In a hand mixer, one right-hand single-start worm (module 1, 20 degree pressure angle, 6.6 degree lead angle, 10.7 mm outside) drives two beaters at 1:22, each through a wheel whose axis passes 16 mm from the worm's. Measured from the worm's axis, the wheel runs in an 11 mm bore from 7 to 13 mm up and a 13 mm bore from 7 to 26 mm down, between faces 7 mm up and down, in a room of 13 mm radius. It takes a 5 mm beater shaft with a 7.2 mm square, 13 mm long with R1.2 corners, rising from a 45 degree cone 11 mm wide at 35.3 mm down; a 1 mm spring wire must reach the shaft's 4.2 mm groove 18 mm up. Torque is 0.85 N m, twice that in a jam; one part serves both sides, squares 45 degrees apart, 600,000 a year, from moulds that can't release helical teeth. The mixer has no earth, so the wheel must also insulate the beater from the metal case and worm.

Wheel and sleeve are one acetal moulding, so no joint carries the torque and no metal joins the beater to the case or worm. Sleeve, bore and socket come to size from the mould, and the 22 helical teeth are hobbed.

The tooth force is 0.85 N m / 11.07 mm = 77 N. A profile shift of 0.6 fills the 16 mm centre distance and thickens the roots. Rings on the rim take end thrust. They stop at 10.2 mm radius, inside the 10.4 mm tooth root, so the hob runs clear.

The journals are 10.85 and 12.85 mm, for 0.15 mm of play. Between them the sleeve swells to 13.2 mm, with R1 fillets at the web, where it bends most. The square socket is a closed ring with 1.7 mm left at its corners, and a funnel leads the beater in. A 1.3 mm slot lets the spring wire through to the shaft; the wire stays 17.5 - 13 = 4.5 mm above the metal bearing.

The socket is turned an eighth of a tooth pitch, so equal wheels mesh with their squares 45 degrees apart. A rib on the web marks the timing.

The model, in CadQuery:

```python
"""Worm wheel."""

from math import acos, atan2, cos, degrees, radians, sin, tan
import cadquery as cq

DRAFT = 0.5
MODULE = 1
TEETH = 22
SHIFT = 0.6
HELIX = 6.6
PRESSURE = 20
BACKLASH = 0.1
WHEEL_R = TEETH * MODULE / cos(radians(HELIX)) / 2
WHEEL_TIP = WHEEL_R + (1 + SHIFT) * MODULE
MARK = 160
SKEW = 360 / TEETH / 8
FACE, WEB, RIM_R, THRUST_R, SLEEVE_END, BORE_D = 10, 2.6, 8.6, 10.2, -35.3, 5.1
HUB_R, HUB_FILLET = 6.6, 1  # the sleeve swells toward the web, where it bends most
UPPER_BEARING, LOWER_BEARING, RUNNING = (11, 13), (13, 26), 0.15  # bore, and how far it reaches from the worm; play on the diameter
SLEEVE_D, SOCKET_D = UPPER_BEARING[0] - RUNNING, LOWER_BEARING[0] - RUNNING
CASE_Z = 7
GROOVE_Z = 18
GROOVE_D = 4.2
CLIP_WIRE = 1
SQUARE, SQUARE_R, SQUARE_L, SQUARE_PLAY, MOUTH_D = 7.2, 1.2, 13, 0.16, 11  # the square that drives a beater, and its conical seat


def polar(r, angle):
    return r * cos(radians(angle)), r * sin(radians(angle))


def square(play=0):
    """The drive square, standing on the sleeve's mouth."""
    profile = cq.Sketch().rect(SQUARE + play, SQUARE + play).vertices().fillet(SQUARE_R)
    return (
        cq.Workplane("XY", origin=(0, 0, SLEEVE_END))
        .placeSketch(profile)
        .extrude(SQUARE_L + 4 * play, taper=DRAFT)
    )


def wheel_blank():
    # The rim's two rings take the end thrust. The mouth is a closed ring, with a funnel that leads the beater in
    bore, core, upper, lower, top, thrust = BORE_D / 2, SQUARE / 2 - 0.2, SLEEVE_D / 2, SOCKET_D / 2, GROOVE_Z + 2.5, CASE_Z - RUNNING
    rim = [(RIM_R - 0.1, WEB / 2), (RIM_R, thrust), (THRUST_R - 0.1, thrust), (THRUST_R, FACE / 2), (WHEEL_TIP - 0.06, FACE / 2)]
    points = [
        (bore, top), (upper - 0.3, top), (upper, top - 0.6), (upper, thrust), (HUB_R, WEB / 2),
        *rim, (WHEEL_TIP, 0), *((r, -z) for r, z in rim[::-1]),
        (HUB_R, -WEB / 2), (lower, -thrust), (lower, SLEEVE_END),
        (MOUTH_D / 2, SLEEVE_END), (core, SLEEVE_END + MOUTH_D / 2 - core),
        (core - 0.6, UPPER_BEARING[1] - 1), (bore, UPPER_BEARING[1]),
    ]
    body = (
        cq.Workplane("XZ")
        .polyline(points)
        .close()
        .revolve(360, (0, 0, 0), (0, 1, 0))
        .edges()
        .filter(lambda e: e.geomType() == "CIRCLE" and abs(e.radius() - HUB_R) < 1e-4)
        .fillet(HUB_FILLET)
    )
    rib = (  # timing rib
        cq.Workplane("XY")
        .center((upper + RIM_R) / 2, 0)
        .rect(RIM_R - upper + 1, 1.4)
        .extrude(FACE / 2, taper=2)
        .rotate((0, 0, 0), (0, 0, 1), MARK + SKEW)
    )
    socket = square(SQUARE_PLAY).rotate((0, 0, 0), (0, 0, 1), SKEW)
    return body.union(rib).cut(socket).cut(clip_slot())


def clip_slot():
    return (
        cq.Workplane("XY")
        .box(2 * SLEEVE_D, 2 * SLEEVE_D, CLIP_WIRE + 0.3, centered=False)
        .translate((-SLEEVE_D, GROOVE_D / 2 - 0.15, GROOVE_Z - CLIP_WIRE / 2 - 0.15))
    )


# Helical teeth
pressure = atan2(tan(radians(PRESSURE)), cos(radians(HELIX)))
base, tip, root, pitch = WHEEL_R * cos(pressure), WHEEL_TIP + 0.05, WHEEL_TIP - 2.25 * MODULE, 360 / TEETH
involute = lambda a: tan(a) - a
half = lambda r: pitch / 4 + degrees(involute(pressure) - involute(acos(min(base / r, 1))) + (SHIFT * MODULE * tan(pressure) - BACKLASH / 2) / WHEEL_R)
twist = degrees(FACE * tan(radians(HELIX)) / WHEEL_R)
radii = [root + (tip - root) * (i / 4) ** 1.5 for i in range(5)]

gaps = (
    cq.Workplane("XY", origin=(0, 0, -0.6 * FACE))
    .circle(tip + 1)
    .moveTo(*polar(root, -0.6 * twist - half(root)))
)
for k in range(TEETH):
    a = k * pitch - 0.6 * twist
    gaps = (
        gaps.spline([polar(r, a - half(r)) for r in radii[1:]], includeCurrent=True)
        .lineTo(*polar(tip, a + half(tip)))
        .spline([polar(r, a + half(r)) for r in radii[-2::-1]], includeCurrent=True)
        .lineTo(*polar(root, a + pitch - half(root)))
    )
gaps = gaps.close().twistExtrude(1.2 * FACE, 1.2 * twist)

result = wheel_blank().cut(gaps)
```
